- Carries motors, electronics and battery of a toy quadcopter inside its ball cage. Datum: ball centre, z up, nose to -y.
- Motors: four, 10 mm across, at (±42.5, ±42.5), feet at z = -22.1. A rubber cushion 8.7 mm across, on a floor at z = -28.8, pushes each up with 3 N against a cover.
- Cage: five clips on radius 93, from the nose every 72°, each 4.4 mm high inside (z = -15.3 to -19.7) round a 3.5 mm boss.
- Cover: seats at z = -22; screws at (±19.2, ±13); hollow arms 4.4 mm wide inside; a loop outside each motor catches at z = -19.8.
- Circuit board: underside z = -19.4, screws at (±12.2, -21) and (±12.2, 20.6); its battery connector, 9 mm wide, hangs through the deck to z = -32.4, from y = -31.6 to -23.6.
- Battery case: 32.5 wide, z = -23.5 to -41, widening 0.6° a side toward the tail, where it enters; its right side is cut back to x = -13.1 below z = -28.5; a sprung latch under it, 13.4 mm wide, hooks 0.7 mm into the bay's floor at y = 31.5; it must refuse to enter upside down.
- Loads: 0.54 N lift a motor; 30 N thumb at the middle; falls, also in the cold.
- 100,000 a year.

One moulding replaces a stack of brackets. It is injection moulded in an impact grade of PP, which stays ductile in the cold. The parting runs at the deck. One slide forms the battery bay and two form its side windows.

The bay has 0.85 mm walls and opens toward the tail at the battery's own taper. A rib on its right wall stops an upturned case. Windows in deck and floor save weight.

Each cup is bored 10.12 mm at the motor's foot, with a ledge 0.3 mm below that catches the motor if it is knocked down. A barb outside holds the cover. Channels 4.2 mm wide outside take the leads along the arms.

The four arms don't line up with the five clips, so a pentagonal brace, 3 mm thick, joins the cups and carries five struts. They are 4.8 mm wide, hollow underneath, and end in 4.4 mm eyes that fill the clips. The 30 N thumb sets the brace's thickness. Shared evenly, each strut takes 6 N at a lever of 41 mm; where the clip lets the eye tilt, the nose strut twists the brace with 122 N mm on each side. In a brace 1.7 mm thick that would be about 22 MPa in shear, and this PP yields near 14; at 3 mm it is about 8 MPa. The two side struts load it more: each stands close to a front cup, and the short stretch between them takes about 70% of the strut's twist, 171 N mm. That is about 11 MPa, still under yield. The added thickness lies outward, to clear the cover's arms, and costs about 2.5 g and some cooling time.

The part in CadQuery (millimetres):

```python
"""Frame."""

import math
import cadquery as cq

DRAFT = 1
LEAN = math.tan(math.radians(DRAFT))
SHUT_OFF = 3  # the lean of edges along which a mould's halves shut on each other
SHUT_LEAN = math.tan(math.radians(SHUT_OFF))
SECTORS, NOSE_TURN = 5, -90
SECTOR = 360 / SECTORS
SEAM_Z = 17.5
CLIP_H = 3.2
CLIP_WALL = 1
CLIP_ROOM = CLIP_H - CLIP_WALL
SCREW_R = 93
CLIP_BOSS_D = 3.5
LEAD_IN = 0.3
EYE_LEAD = 0.6
PILOT_LEAD = 0.15
ROTOR_SPAN = 85
POD_R = ROTOR_SPAN / math.sqrt(2)
ARM_TURNS = (-45, -135, 135, 45)  # front left, front right, rear right, rear left
MOTOR_D = 10
MOTOR_L = 20
SHELL_WALL, SPLIT_Z = 1.1, -22
INSIDE_ROUND = 0.6  # where the shell's walls meet inside
NOSE_Y, TAIL_Y, NOSE_W, WAIST_W, TAIL_W = -37.7, 35.2, 36.8, 44.4, 37.6
CANOPY_ROUND = 0.5
ARM_W = 6.6
NECK_R = 50.4
POD_D = 14
POD_SPLIT_Z = -15
CAP_TOP_Z = -1
CAP_PLATE = 1.1
CAP_BORE_D = 11.3
CAP_MOUTH_D = 12
LOOP_GAP = 0.4
CATCH_Z = -19.8
LOOP_ROOT_Z, LOOP_ROOT_ROUND, LOOP_RELIEF_W = -12.3, 0.5, 10.5  # the cap is notched behind its loop, so that the legs bend over 7.5
SHELL_SCREWS = [(x, y) for x in (-19.2, 19.2) for y in (-13, 13)]  # from below, beside the bay
MOTOR_Z = CAP_TOP_Z - CAP_PLATE
FRAME_WALL, PLAY = 0.85, 0.1
DECK_T, LIP_H = 1, 1.4
BAY_FRONT_Y, BAY_REAR_Y, BAY_W, BAY_TOP_Z, BAY_FLOOR_Z = -32.7, TAIL_Y - PLAY, 34.6, -22.4, -42
BAY_TAPER = math.tan(math.radians(0.6))  # the bay widens toward the tail
MOUTH_LEAD = 0.4
KEY_X = -13.6
KEY_Z = -29
KEY_T = 1.55
KEY_SETBACK = 3
VENTS, VENT_TOP_Z, VENT_LOW_Z = [(-30.5, -20.5), (-16.5, 17), (21, 31)], -31, -39.3
DECK_WINDOWS, FLOOR_WINDOWS = [(-12, 20, 20), (16.5, 29, 20)], [(-19.5, 19, 24), (6, 18, 24)]  # middle, length, width
GATE_PAD_Y, GATE_PAD_D, GATE_PAD_Z = -6.5, 5, -42.4
CHANNEL_ROOT_R, CHANNEL_TOP_Z, RAMP_R, RAMP_Z = 26.5, -16.5, 43, -27.6
CUP_FOOT_Z, CUP_FOOT_D, CUP_FOOT_ROUND, CUP_WINDOW_W, CUP_WINDOW_Z, CUP_FLOOR_Z, CUP_FLOOR_R = -31.2, 13.4, 0.8, 4.8, -24.2, -28.8, 4
CUP_SEAT_D, CUP_MOUTH_D, SPIGOT_H = 10.12, 10.32, 2.4  # the cup centres the motor's foot and the cap its nose
LEDGE_D, LEDGE_GAP = 9, 0.3  # the motor lands here when its propeller is pressed on or knocked
BARB_W, BARB_HOLD = 4.6, 0.35
OVERTRAVEL = 0.25  # a cap sinks so far past its catch before it meets the cup; the cushion then lifts it against the barb
SHOULDER_Z = POD_SPLIT_Z - OVERTRAVEL
BRACE_R, BRACE_T, BRACE_CORNER = 52.25, 3, 7  # thick enough for the struts' twist; thicken it outward only, as the cover's arms end just inside it
STRUT_W, STRUT_KNEE_R, STRUT_HEEL_R = 4.8, 71, 64
STRUT_GROOVE_W, EYE_D, TIE_R, TIE_H = 2.6, 6.4, 55, 4.6
STRUT_TOP_Z, STRUT_LOW_Z = CLIP_ROOM - SEAM_Z, -CLIP_ROOM - SEAM_Z
CHANNEL_W = ARM_W - 2 * (SHELL_WALL + PLAY)
BOARD_Z = -19.4
BOARD_SCREWS = [(x, y) for x in (-12.2, 12.2) for y in (-21, 20.6)]
BOARD_BOSS_D = 3
BOARD_PILOT_D = 1.1
BOARD_HOLE_D = 1.6
BOARD_PROP_D = 2.4  # the post that backs the board under the switch
LATCH_Y = 31.5
LATCH_PLAY = 0.3
LATCH_WINDOW_W, LATCH_WINDOW_L = 15, 13.5
BLADE_POST_W = 9
BLADE_POST_T = 3.6
BLADE_POST_Y = -29.8
CONTACT_L = 4.4


def about_z(solid, turn):
    """That solid, turned about z."""
    return solid.rotate((0, 0, 0), (0, 0, 1), turn)


def post(d, z0, z1, draft=DRAFT):
    """A round post from z0 to z1, d across at z0 and narrowing toward z1."""
    high = abs(z1 - z0)
    end = d / 2 - high * math.tan(math.radians(draft))
    return cq.Workplane(obj=cq.Solid.makeCone(d / 2, end, high, cq.Vector(0, 0, z0), cq.Vector(0, 0, z1 - z0)))


def block(x0, x1, y0, y1, z0, z1, draft=DRAFT):
    """A block or pocket from z0 to z1, of these sizes at z0 and narrowing toward z1."""
    foot = cq.Plane(((x0 + x1) / 2, (y0 + y1) / 2, z0), (1, 0, 0), (0, 0, z1 - z0))
    return cq.Workplane(foot).rect(abs(x1 - x0), abs(y1 - y0)).extrude(abs(z1 - z0), taper=draft)


def turned(profile):
    """The solid that this outline of radii and heights sweeps about z."""
    return cq.Workplane("XZ").polyline([(-r, z) for r, z in profile]).close().revolve(360, (0, 0, 0), (0, 1, 0))


def mouthed(d, z0, z1, lead, draft=DRAFT):
    """A hole whose mouth at z0 is chamfered."""
    neck = z0 + math.copysign(lead, z1 - z0)
    end = d / 2 - abs(z1 - neck) * math.tan(math.radians(draft))
    return turned([(0, z0), (d / 2 + lead, z0), (d / 2, neck), (end, z1), (0, z1)])


def across(y, x0, x1, z0, z1, lean=0):
    """An outline across y; its sides lean in from z1 to z0."""
    step = math.copysign((z1 - z0) * lean, x1 - x0)
    points = [(x0 + step, y, z0), (x1 - step, y, z0), (x1, y, z1), (x0, y, z1)]
    return cq.Wire.makePolygon([cq.Vector(*p) for p in points], close=True)


def web(profile, width, z0, z1, draft=DRAFT):
    """A rib along x with this side view, that wide at z0 and narrowing toward z1."""
    xs = [x for x, _ in profile]
    side = cq.Workplane("XZ").polyline(profile).close().extrude(width, both=True)
    return side.intersect(block(min(xs) - 1, max(xs) + 1, -width / 2, width / 2, z0, z1, draft))


def arch(width, low, top, radius):
    """A section that stands on low, leans in by the draft and is rounded on top."""
    half = width / 2 - (top - low) * LEAN
    points = [(-width / 2, low), (width / 2, low), (half, top), (-half, top), (-width / 2, low)]
    return cq.Sketch().polygon(points).vertices(">Y").fillet(radius).reset()


def beam(section, x0, x1):
    """That section drawn along x."""
    return cq.Workplane("YZ", origin=(x0, 0, 0)).placeSketch(section).extrude(x1 - x0)


def body_plan(inset=0):
    """The outline of canopy and deck at their seam."""
    middle = (NOSE_Y + TAIL_Y) / 2
    plan = (
        cq.Workplane("XY", origin=(0, 0, SPLIT_Z))
        .moveTo(-NOSE_W / 2, NOSE_Y)
        .lineTo(NOSE_W / 2, NOSE_Y)
        .threePointArc((WAIST_W / 2, middle), (TAIL_W / 2, TAIL_Y))
        .lineTo(-TAIL_W / 2, TAIL_Y)
        .threePointArc((-WAIST_W / 2, middle), (-NOSE_W / 2, NOSE_Y))
        .close()
    )
    return plan.offset2D(-inset, "intersection") if inset else plan


def loop_relief(shrink):
    """The tongue of the cup that fills the notch in a cap's wall behind its loop."""
    root, half = LOOP_ROOT_Z - shrink, LOOP_RELIEF_W / 2 - shrink / 2
    inner = lambda z: POD_D / 2 + LOOP_GAP - shrink - (z - CATCH_Z) * SHUT_LEAN
    room = turned([(0, SHOULDER_Z), (inner(SHOULDER_Z), SHOULDER_Z), (inner(root), root), (0, root)])
    room = room.edges("%CIRCLE").edges(">Z").fillet(LOOP_ROOT_ROUND)
    return room.intersect(block(0, POD_D, -half, half, SPLIT_Z, 0, SHUT_OFF))


def bay(inset, front, rear):
    """The battery bay's outside, less inset all round, between two stations."""
    half = lambda y: BAY_W / 2 + y * BAY_TAPER - inset
    top, low = lambda y: BAY_TOP_Z + y * BAY_TAPER - inset, lambda y: BAY_FLOOR_Z - y * BAY_TAPER + inset
    plan = (
        cq.Workplane(cq.Plane((0, 0, SPLIT_Z), (1, 0, 0), (0, 0, -1)))
        .polyline([(half(front), -front), (-half(front), -front), (-half(rear), -rear), (half(rear), -rear)])
        .close()
        .extrude(-SPLIT_Z, taper=DRAFT)
    )
    side = (
        cq.Workplane("YZ")
        .polyline([(y, z(y)) for y, z in ((front - 1, low), (rear + 1, low), (rear + 1, top), (front - 1, top))])
        .close()
        .extrude(BAY_W, both=True)
    )
    return plan.intersect(side)


def key():
    """The rib along the bay's right wall."""
    section = lambda y: across(y, -BAY_W, KEY_X - y * BAY_TAPER, KEY_Z - KEY_T + y * BAY_TAPER, KEY_Z - y * BAY_TAPER)
    return cq.Solid.makeLoft([section(BAY_FRONT_Y), section(BAY_REAR_Y - KEY_SETBACK)], True)


def tunnel():
    """The room in the bay, with its chamfered mouth."""
    def section(y, grow):
        top, low = BAY_TOP_Z + y * BAY_TAPER - FRAME_WALL + grow, BAY_FLOOR_Z - y * BAY_TAPER + FRAME_WALL - grow
        half = BAY_W / 2 + y * BAY_TAPER - FRAME_WALL - (SPLIT_Z - top) * LEAN + grow
        return across(y, -half, half, low, top, LEAN)

    mouth = cq.Solid.makeLoft([section(BAY_REAR_Y - 2 * MOUTH_LEAD, -MOUTH_LEAD), section(BAY_REAR_Y + MOUTH_LEAD, 2 * MOUTH_LEAD)], True)
    return bay(FRAME_WALL, BAY_FRONT_Y + FRAME_WALL, TAIL_Y + 1).union(mouth).cut(key())


def vents(side, reach):
    """The windows in one side of the bay."""
    x, z = side * (BAY_W / 2 - 2 + reach / 2), (VENT_TOP_Z + VENT_LOW_Z) / 2
    return [
        cq.Workplane(origin=(x, (front + rear) / 2, z)).box(reach, rear - front, VENT_TOP_Z - VENT_LOW_Z).edges("|X").fillet(0.6)
        for front, rear in VENTS
    ]


def deck_windows():
    """The deck's openings: one for the blade connector, two that save weight."""
    low, post_front = SPLIT_Z - 3, BLADE_POST_Y - BLADE_POST_T / 2
    opening = block(-BLADE_POST_W / 2 - 0.4, BLADE_POST_W / 2 + 0.4, post_front - PLAY, post_front + BLADE_POST_T + CONTACT_L + 0.5, SPLIT_Z + 0.2, low)
    return [opening, *(block(-w / 2, w / 2, y - l / 2, y + l / 2, SPLIT_Z + 0.2, low) for y, l, w in DECK_WINDOWS)]


def floor_windows():
    """The floor's openings: two that save weight, one that the battery's latch hooks into."""
    latch = (LATCH_Y + LATCH_PLAY - LATCH_WINDOW_L / 2, LATCH_WINDOW_L, LATCH_WINDOW_W)
    return [block(-w / 2, w / 2, y - l / 2, y + l / 2, BAY_FLOOR_Z - 1, BAY_FLOOR_Z + 2) for y, l, w in (*FLOOR_WINDOWS, latch)]


def brace():
    """The pentagon that ties the pods together and carries the struts."""
    half = (BRACE_R - BRACE_CORNER) * math.tan(math.pi / SECTORS)  # of a side's straight part

    def on_side(x, side):
        turn = math.radians(side * SECTOR)
        return x * math.cos(turn) + BRACE_R * math.sin(turn), x * math.sin(turn) - BRACE_R * math.cos(turn)

    path = cq.Workplane("XY", origin=(0, 0, SPLIT_Z)).moveTo(-half, -BRACE_R)
    for side in range(SECTORS):
        path = path.lineTo(*on_side(half, side)).tangentArcPoint(on_side(-half, side + 1), relative=False)
    section = arch(BRACE_T, SPLIT_Z, SHOULDER_Z, BRACE_T / 3)
    return cq.Workplane("YZ", origin=(-half, -BRACE_R, 0)).placeSketch(section).sweep(path.close())


def strut_underside(start=BRACE_R, end=SCREW_R):
    return [(start, SPLIT_Z), (STRUT_HEEL_R, SPLIT_Z), (STRUT_KNEE_R, STRUT_LOW_Z), (end, STRUT_LOW_Z)]


def strut_groove():
    return beam(arch(STRUT_GROOVE_W, SPLIT_Z, STRUT_TOP_Z - 1.2, STRUT_GROOVE_W / 3), BRACE_R + BRACE_T / 2 + 0.2, SCREW_R - EYE_D / 2 - 1)


def eye_bore():
    return mouthed(CLIP_BOSS_D + 2 * PLAY, STRUT_LOW_Z, STRUT_TOP_Z, EYE_LEAD)


def strut():
    """A strut along +x, hollow underneath, with the eye that a clip clamps."""
    return (
        beam(arch(STRUT_W, SPLIT_Z, STRUT_TOP_Z - PLAY, STRUT_W / 2 - 0.4), BRACE_R, SCREW_R)
        .intersect(web([*strut_underside(), (SCREW_R, 0), (BRACE_R, 0)], 2 * STRUT_W, SPLIT_Z, 0))
        .cut(strut_groove())
        .union(post(EYE_D, STRUT_LOW_Z, STRUT_TOP_Z).translate((SCREW_R, 0, 0)))
        .cut(eye_bore().translate((SCREW_R, 0, 0)))
    )


def cup_window():
    """One of three windows under a motor, open downward."""
    foot = CUP_FLOOR_R - (CUP_WINDOW_Z - CUP_FOOT_Z) * SHUT_LEAN
    return web([(foot, CUP_FOOT_Z), (POD_D, CUP_FOOT_Z), (POD_D, CUP_WINDOW_Z), (CUP_FLOOR_R, CUP_WINDOW_Z)], CUP_WINDOW_W + 0.2, CUP_FOOT_Z, CUP_WINDOW_Z)


def cup_bore():
    seat, mouth, top, low = CUP_SEAT_D / 2, CUP_MOUTH_D / 2, POD_SPLIT_Z + SPIGOT_H, MOTOR_Z - MOTOR_L - LEDGE_GAP
    return turned([(0, top), (mouth, top), (seat, low), (LEDGE_D / 2, low), (LEDGE_D / 2 - 0.12, CUP_FLOOR_Z), (0, CUP_FLOOR_Z)])


def motor_cup():
    """A motor's cup, with the spigot that enters the cap and the barb for its loop."""
    spigot, tip, radius = CAP_MOUTH_D / 2 - PLAY, POD_D / 2 + LOOP_GAP + BARB_HOLD, POD_D / 2
    shrink = (CAP_MOUTH_D - CAP_BORE_D) / 2 * SPIGOT_H / (MOTOR_Z - POD_SPLIT_Z)
    under, top, ramp = CUP_FLOOR_Z - DECK_T, POD_SPLIT_Z + SPIGOT_H, LOOP_ROOT_Z - 3 * LOOP_ROOT_ROUND
    barb = turned([(spigot, ramp), (radius - 0.3, ramp), (tip, CATCH_Z + 0.6), (tip, CATCH_Z), (spigot, CATCH_Z)])
    barb = barb.intersect(block(0, POD_D, -BARB_W / 2, BARB_W / 2, CATCH_Z, 0))
    cup = turned([(0, top), (spigot - shrink - LEAD_IN, top), (spigot - shrink, top - LEAD_IN), (spigot, SHOULDER_Z), (radius - (SHOULDER_Z - SPLIT_Z) * LEAN, SHOULDER_Z), (radius, SPLIT_Z),
                  (CUP_FOOT_D / 2, CUP_FOOT_Z), (MOTOR_D / 2 + 0.3, CUP_FOOT_Z), (MOTOR_D / 2, under), (0, under)])
    cup = cup.edges("<Z").edges(cq.selectors.RadiusNthSelector(-1)).fillet(CUP_FOOT_ROUND)
    return cup.union(loop_relief(LOOP_ROOT_Z - top)).union(barb)


def wire_way():
    """The groove along an arm, down its ramp and through the wall of the cup."""
    end, floor = POD_R - MOTOR_D / 2 + 1, SPLIT_Z + DECK_T
    return web([(CHANNEL_ROOT_R - 1, floor), (RAMP_R, floor), (end - 1.6, RAMP_Z + DECK_T), (end, RAMP_Z + DECK_T), (end, LOOP_ROOT_Z), (CHANNEL_ROOT_R - 1, LOOP_ROOT_Z)],
               CHANNEL_W - 2 * FRAME_WALL + 0.1, LOOP_ROOT_Z, CUP_FOOT_Z)


def frame_arm():
    """An arm's channel, its neck and the ramp under it, along +x."""
    end, neck_top = POD_R - MOTOR_D / 2 - 0.6, NECK_R + (SHOULDER_Z - SPLIT_Z) * SHUT_LEAN
    return (
        block(CHANNEL_ROOT_R, end, -CHANNEL_W / 2, CHANNEL_W / 2, SPLIT_Z, CHANNEL_TOP_Z)
        .union(web([(NECK_R, SPLIT_Z), (end + 1, SPLIT_Z), (end + 1, SHOULDER_Z), (neck_top, SHOULDER_Z)], ARM_W, SPLIT_Z, SHOULDER_Z))
        .union(web([(RAMP_R, SPLIT_Z), (end, SPLIT_Z), (end, RAMP_Z)], CHANNEL_W, SPLIT_Z, CUP_FOOT_Z))
        .union(motor_cup().translate((POD_R, 0, 0)))
    )


# deck, with a lip inside the canopy that gives way to the shell's bosses
seam = cq.Workplane("XY", origin=(0, 0, SPLIT_Z))
deck = body_plan().extrude(-DECK_T).edges("|Z").fillet(CANOPY_ROUND)
deck = deck.cut(seam.pushPoints(SHELL_SCREWS).circle(BOARD_HOLE_D / 2).extrude(-DECK_T))
lip = (
    body_plan(SHELL_WALL + PLAY).extrude(LIP_H)
    .edges("|Z").fillet(INSIDE_ROUND)
    .faces(">Z").edges().chamfer(LEAD_IN)
    .cut(body_plan(SHELL_WALL + PLAY + FRAME_WALL).extrude(LIP_H))
    .cut(cq.Workplane("XY", origin=(0, 0, SPLIT_Z)).pushPoints(SHELL_SCREWS).rect(2 * BOARD_BOSS_D, BOARD_BOSS_D + 1).extrude(LIP_H))
)
frame = deck.union(lip)

# battery bay, open at the tail
frame = frame.union(bay(0, BAY_FRONT_Y, BAY_REAR_Y)).cut(tunnel())
for window in (*vents(-1, 6), *vents(1, 6), *deck_windows(), *floor_windows()):
    frame = frame.cut(window)
frame = frame.union(post(GATE_PAD_D, BAY_FLOOR_Z + FRAME_WALL / 2, GATE_PAD_Z).translate((0, GATE_PAD_Y, 0)))
for x, y in BOARD_SCREWS:
    frame = frame.union(post(BOARD_BOSS_D, SPLIT_Z, BOARD_Z).translate((x, y, 0)))
    frame = frame.cut(mouthed(BOARD_PILOT_D, BOARD_Z, SPLIT_Z - 2 * DECK_T, PILOT_LEAD, 0).translate((x, y, 0)))
frame = frame.union(post(BOARD_PROP_D, SPLIT_Z, BOARD_Z))

# brace, struts and arms
frame = frame.union(brace())
rod = strut()
for sector in range(SECTORS):
    frame = frame.union(about_z(rod, NOSE_TURN + sector * SECTOR))
for side in (-1, 1):  # the two rear struts graze the rear cups, and are tied to them
    tie = block(TIE_R, STRUT_HEEL_R - PLAY, side * (STRUT_W / 2 - 0.5), side * (STRUT_W + 0.2), SPLIT_Z, SPLIT_Z + TIE_H)
    frame = frame.union(about_z(tie, NOSE_TURN - side * 2 * SECTOR))
arm = frame_arm()
for turn in ARM_TURNS:
    frame = frame.union(about_z(arm, turn))
hollows = [wire_way(), cup_bore().translate((POD_R, 0, 0))]
hollows += [about_z(cup_window(), turn).translate((POD_R, 0, 0)) for turn in (-90, 0, 90)]
for turn in ARM_TURNS:
    for hollow in hollows:
        frame = frame.cut(about_z(hollow, turn))

result = frame
```
